A vacuum gauge on top of an oven is connected to the chamber by this pipe, which must be leak-tight at 1 mbar with the chamber roof at about 200 °C. Heights count from the roof's inner face: the roof is 3.42 thick with a 32.2 hole, insulation has a 36 hole from 33 to 58, the case and its trim ring have openings of at least 35.5 from 62 to 66.5, and there the gauge's fitting begins, with a G1 female thread and, at 87.5, a flat seat that holds a rubber washer of 30 x 22 x 3. Sample vapours reach the inside, and 400 pieces a year are wanted.

The pipe needs a weld joint at its foot and a threaded seal at its head, both concentric. I turn it from stainless 304 tube of 34.9 outside and 25.4 bore, so the main diameter and the bore are stock sizes. It is passivated after welding.

The foot is a 32 mm spigot, 3.42 long. It ends flush with the roof's inner face, and the shoulder above it sets the height and squares the pipe for welding.

The head has 18 mm of G1 thread. Below it a relief 5 wide and 30 in diameter, just under the thread's root of 30.3, lets the threading tool run out. It still leaves a 2.3 mm wall.

The overall length of 85 puts the end face 2.5 below the fitting's seat, so the 3 mm washer is squeezed by 0.5. With a 1.5 chamfer on the thread, the end face keeps a flat ring 2.4 wide for the washer.

The part in CadQuery (millimetres):

```python
"""Riser."""

import cadquery as cq

WALL = 3.42
G1 = 33.249
G1_LONG = 18
RISER_D = 34.925
RISER_BORE = 25.4
RISER_SPIGOT = 32
RISER_L = 85
RELIEF_D = 30
RELIEF_W = 5

riser = (
    cq.Workplane("XY")
    .circle(RISER_SPIGOT / 2)
    .extrude(WALL)
    .faces(">Z")
    .workplane()
    .circle(RISER_D / 2)
    .extrude(RISER_L - WALL - G1_LONG - RELIEF_W)
    .faces(">Z")
    .workplane()
    .circle(RELIEF_D / 2)
    .extrude(RELIEF_W)
    .faces(">Z")
    .workplane()
    .circle(G1 / 2)
    .extrude(G1_LONG)
    .faces(">Z")
    .edges()
    .chamfer(1.5)
    .faces(">Z")
    .workplane()
    .hole(RISER_BORE)
)

result = riser
```
